We need 1,500 heat spreaders a year to carry and cool the LED board in the closed lamp head of an outdoor charging pedestal, at up to +40 °C outside. The board, 108 x 250 mm and giving off up to 7 W, lies with its plain copper back against the spreader's underside and has holes for M3 screws on 70 x 160 mm. About the same centre, four M5 rods on 128 x 232 mm clamp the spreader between 10.5 mm bosses above and a plastic deck below, whose 187 x 287 mm opening, with sides of 556 mm radius and ends of 143.5 mm, it must close against stray light; at each rod a 13 mm wide ear of the deck reaches into the opening and bears the spreader. The housing round the spreader leaves 237 x 337 mm.

No air moves through the head, so the 7 W must spread over more surface than the board has. The plate measures 191 x 291 mm with bowed sides, about 490 cm² a face against the board's 270 cm². The same outline laps the deck's opening by 2 mm all round, so light can't leak up past it.

It is 2 mm aluminium 5052, left flat. Aluminium carries heat sideways from the LEDs, and a flat face lies close against the board's copper. At 1,500 a year laser cutting needs no die, and all the holes come in the same cut.

Four 6 mm holes pass the M5 rods with 0.5 mm of play all round. Four 4.2 mm holes take M3 clinch nuts, pressed in from above, because 2 mm of aluminium gives an M3 screw only four threads. The board can then be screwed on from below, with nothing to hold on the far side.

The part in CadQuery (millimetres):

```python
"""Heat spreader."""

from math import sqrt
import cadquery as cq

WIDTH = 375
DEPTH = 275
SIDE_R, CORNER_R, LEAST_CORNER_R = 600, 40, 10
SHEET = 2  # the plate's thickness
ROD_PITCH = (128, 232)
SPREADER_INSET = 42
LAMP_HOLE_PITCH = (70, 160)
CLINCH = {3: (4.2, 6.3, 1.5), 5: (6.4, 8.7, 2), 6: (8.7, 11, 4)}  # shank, body, high


def corners(pitch):
    return [(i * pitch[0] / 2, k * pitch[1] / 2) for k in (-1, 1) for i in (-1, 1)]


def plan(inset):
    """The pedestal's outline, set in by inset."""
    end, side, corner = WIDTH / 2 - inset, SIDE_R - inset, max(CORNER_R - inset, LEAST_CORNER_R)
    far = cq.Vector(DEPTH / 2 - SIDE_R, 0)  # centre of the side arc
    x = ((side - corner) ** 2 - (end - corner) ** 2 - far.x ** 2) / (-2 * far.x)
    centre = cq.Vector(x, sqrt((end - corner) ** 2 - x ** 2))
    a, b = far + (centre - far).normalized() * side, centre.normalized() * end
    points = [(a.x, -a.y), (a.x, a.y), (b.x, b.y), (-b.x, b.y), (-a.x, a.y), (-a.x, -a.y), (-b.x, -b.y), (b.x, -b.y)]
    outline = cq.Workplane("XY").moveTo(*points[0])
    for q, r in zip(points[1:] + points[:1], (side, corner, end, corner) * 2):
        outline = outline.radiusArc(q, -r)
    return outline.close()


plate = (
    plan(SPREADER_INSET)
    .pushPoints(corners(ROD_PITCH))
    .circle(6 / 2)
    .pushPoints(corners(LAMP_HOLE_PITCH))
    .circle(CLINCH[3][0] / 2)
    .extrude(SHEET)
)

result = plate
```
